- Insulating base that joins an ISO 4400 form A cable plug to a solenoid's steel housing and covers a control board. 20,000 a year.
- Datum: housing face, Z outward, origin at the socket's centre.
- Housing: M3 threads, at least 3.8 mm deep, at (10.5, 8.75) and (−10.5, −8.75).
- Rubber gasket on it: 29 × 30 × 1.5 mm, 5.4 mm holes over both threads; squeeze 10 to 30%.
- Board on the gasket: 24.5 × 25.5 × 1 mm, cut away at the threads.
- Blades, 6.3 × 0.8 mm: current at X ±9, earth at Y 9. Their 8.5 mm shoulders end at Z 6.0 and 5.8; unplugging pulls them upward.
- Earth screw head: 5.5 mm across, at Y −8.75, up to Z 4.6.
- Plug: seats at Z 8, its gasket sealing the blade openings. Its screw enters a central M3 insert, 4 mm across, 5 mm long.
- Valve body: wall at X −15.5.
- 24 V, IP65, splashing water and oil; air 0 to 50 °C, coil near 95 °C.

The base must insulate the current blades from earth, seal the board's room and hold the plug. PA6-GF30 insulates, and its glass keeps it stiff beside the warm coil. At 20,000 a year a mould pays: one shot forms room, posts and lip round the threaded insert.

- **Seal:** two 5.2 mm pads pass through the gasket and stand on the housing, so screw torque doesn't set the squeeze. A 0.35 mm lip round the room does: 0.35 / 1.5 = 23%. Both screws lie outside it.
- **Roof:** 2 mm thick, its underside at Z 6. The 6.5 × 1 mm slots leave 0.1 mm round each blade. Each shoulder catches (8.5 − 6.5) / 2 = 1 mm of roof per side, so the roof takes the unplugging pull.
- **Screws:** the seats lie at Z 4.2, so 3 mm heads end 0.8 mm below the plug's face.
- **Insert boss:** 8 mm across, it surrounds the insert's full length and ends 0.5 mm above the board.
- **Moulding:** the room's roof and outer walls are about 2 mm thick, the walls with 1° draft inside and out.

The part in FreeCAD (millimetres):

```python
"""Terminal base."""

import math

import FreeCAD as App
import Part
from FreeCAD import Vector

BASE_L = 29
BASE_W = 30
BASE_H = 8
BASE_R = 1.5
BASE_WALL, BASE_DRAFT, BASE_SCREW_X, BASE_SCREW_Y, POST_R = 2, 1, 10.5, 8.75, 4.2
BASE_SCREWS = [(way * BASE_SCREW_X, way * BASE_SCREW_Y) for way in (-1, 1)]
ROOM_L, ROOM_W, WAIST_W = BASE_L - 2 * BASE_WALL, BASE_W - 2 * BASE_WALL, 2 * (BASE_SCREW_Y - POST_R)
BASE_HOLE = 3.2
BASE_SINK_D = 6
BASE_SEAT_Z = 4.2
PAD_D = 5.2
INSERT_D, INSERT_L, INSERT_BOSS_D = 4, 5, 8
BLADE_W = 6.3
BLADE_T = 0.8
BLADE_OFF = 9
BLADE_PLAY = 0.2
GASKET_T = 1.5
LIP_W, LIP_H = 1.1, 0.35
SLOPE = math.tan(math.radians(BASE_DRAFT))


def rounded_wire(corners, z):
    """A closed wire through square corners (x, y, radius), each rounded."""
    points = [Vector(x, y, z) for x, y, _ in corners]
    arcs = []
    for i, (_, _, r) in enumerate(corners):
        p = points[i]
        u = (points[i - 1] - p).normalize()
        v = (points[(i + 1) % len(points)] - p).normalize()
        arcs.append((p + u * r, p + (u + v) * (r * (1 - math.sqrt(0.5))), p + v * r))
    edges = []
    for i, (start, middle, end) in enumerate(arcs):
        edges.append(Part.Arc(start, middle, end).toShape())
        edges.append(Part.LineSegment(end, arcs[(i + 1) % len(arcs)][0]).toShape())
    return Part.Wire(edges)


def base_outline(z, grow=0):
    """The outer walls, moved outwards by grow."""
    x, y, r = BASE_L / 2 + grow, BASE_W / 2 + grow, BASE_R + grow
    return rounded_wire([(x, y, r), (-x, y, r), (-x, -y, r), (x, -y, r)], z)


def room_outline(z, grow=0):
    """Between the walls and the two screw posts."""
    x, y = ROOM_L / 2 + grow, ROOM_W / 2 + grow
    post_x, post_y = BASE_SCREW_X - POST_R + grow, WAIST_W / 2 + grow
    outer, inner = BASE_WALL + grow, BASE_WALL - grow
    half = [(x, post_y, outer), (post_x, post_y, inner), (post_x, y, outer), (-x, y, outer)]
    return rounded_wire(half + [(-px, -py, r) for px, py, r in half], z)


def base_hollow():
    """The room for the board and the earth screw under the terminal base."""
    top = BASE_H - BASE_WALL
    room = Part.makeLoft([room_outline(GASKET_T), room_outline(top, -(top - GASKET_T) * SLOPE)], True, True)
    boss_r = INSERT_BOSS_D / 2
    room = room.cut(Part.makeCone(boss_r - INSERT_L * SLOPE, boss_r, INSERT_L, Vector(0, 0, BASE_H - INSERT_L)))
    return room.makeFillet(BASE_WALL / 4, [e for e in room.Edges if e.CenterOfMass.z > top - 0.01])


base = Part.makeLoft(
    [base_outline(GASKET_T), base_outline(BASE_H, -(BASE_H - GASKET_T) * SLOPE)], True, True
)

# sealing lip
lip_z = GASKET_T - LIP_H
lip = Part.Face(room_outline(lip_z, LIP_W)).extrude(Vector(0, 0, LIP_H))
lip = lip.cut(Part.Face(room_outline(lip_z)).extrude(Vector(0, 0, LIP_H)))
base = base.fuse(lip).cut(base_hollow())

for x, y in BASE_SCREWS:
    base = base.fuse(Part.makeCylinder(PAD_D / 2, GASKET_T, Vector(x, y, 0)))
for x, y in BASE_SCREWS:
    sink_h = BASE_H - BASE_SEAT_Z
    sink_r = BASE_SINK_D / 2
    base = base.cut(Part.makeCone(sink_r - sink_h * SLOPE, sink_r, sink_h, Vector(x, y, BASE_SEAT_Z)))
    base = base.cut(Part.makeCylinder(BASE_HOLE / 2, BASE_H, Vector(x, y, 0)))

# the cable plug's gasket seals these slots
slot_t, slot_w = BLADE_T + BLADE_PLAY, BLADE_W + BLADE_PLAY
slot = Part.makeBox(slot_t, slot_w, BASE_WALL, Vector(BLADE_OFF - slot_t / 2, -slot_w / 2, BASE_H - BASE_WALL))
for angle in (0, 90, 180):
    base = base.cut(slot.rotated(Vector(0, 0, 0), Vector(0, 0, 1), angle))
base = base.cut(Part.makeCylinder(INSERT_D / 2, BASE_H))

result = base.removeSplitter()
Part.show(result)
```
